We need the running part of a guide wheel for a small laser engraver. Seven per machine carry its carriage and head along aluminium profiles, so 28,000 a year.

Take the wheel's mid-plane and axis as datum. Two 625 bearings (16 outside, 5 wide) sit on an M5 axle with a 1 mm shim, 8 mm across, between their inner rings. They fill 0.5 to 5.5 mm on each side of the mid-plane. The profile's face is 10 mm from the axis. Its slot is a 90° vee, 9.4 mm wide at the face and 6.2 mm wide 1.6 mm further in. Eccentrics allow 0.05 mm of preload. Plates stand 11.5 mm from the mid-plane.

The load is up to 45 N along the axle, at 100 mm/s, in smoke and fine dust without lubrication. It must run quietly and true.

Dry running on aluminium points to acetal: it slides well, needs no grease and spares the profile. I turn it, because both flanks and both bearing seats can then be cut in one chucking and run true to each other.

The tyre is 24 mm across and 10.2 mm wide, with 45° flanks. The crown is 5.5 mm wide, so the flanks touch the slot's edges with the axis 10.05 mm from the face. At 10 mm they're pressed in by the 0.05 mm that the eccentrics allow. At the bottom of the vee the crown still has 0.35 mm on each side, so only the flanks carry.

The seats are 15.92 mm for a light press on the 16 mm bearings, with a 0.4 mm lead-in. Between them a 1 mm web matches the shim, so outer and inner rings are equally far apart. Its 14 mm bore clears the shim. The bearings stand 0.4 mm proud of the tyre, which keeps it off whatever clamps the inner rings.

The part in FreeCAD (millimetres):

```python
"""Wheel tyre. 90 degree vee for the slots; seats for two 625 bearings."""

import FreeCAD as App
import Part
from FreeCAD import Vector

LEAD_IN = 0.4
SLOT_MOUTH = 9.4
WHEEL_D, WHEEL_W, WHEEL_OFF, WHEEL_WEB_D = 24, 10.2, 10, 14
WHEEL_PRELOAD = 0.05  # the eccentrics press the tyres so far into the slots
WHEEL_CROWN = SLOT_MOUTH - WHEEL_D + 2 * (WHEEL_OFF + WHEEL_PRELOAD)
BEARING_D = 16
BEARING_PRESS = 0.08
SHIM_T = 1


def half_section(corners):
    """Corners (radius, height), ready to revolve about Z."""
    points = [Vector(x, 0, z) for x, z in corners]
    return Part.Face(Part.makePolygon(points + points[:1]))


r, seat, face, crown = WHEEL_D / 2, (BEARING_D - BEARING_PRESS) / 2, WHEEL_W / 2, WHEEL_CROWN / 2
half = [(WHEEL_WEB_D / 2, SHIM_T / 2), (seat, SHIM_T / 2), (seat, face - LEAD_IN), (seat + LEAD_IN, face), (r - face + crown, face), (r, crown)]
section = half_section([*half, *((x, -z) for x, z in reversed(half))])
tyre = Part.makeSolid(section.revolve(Vector(0, 0, 0), Vector(0, 0, 1), 360))

result = tyre
Part.show(result)
```
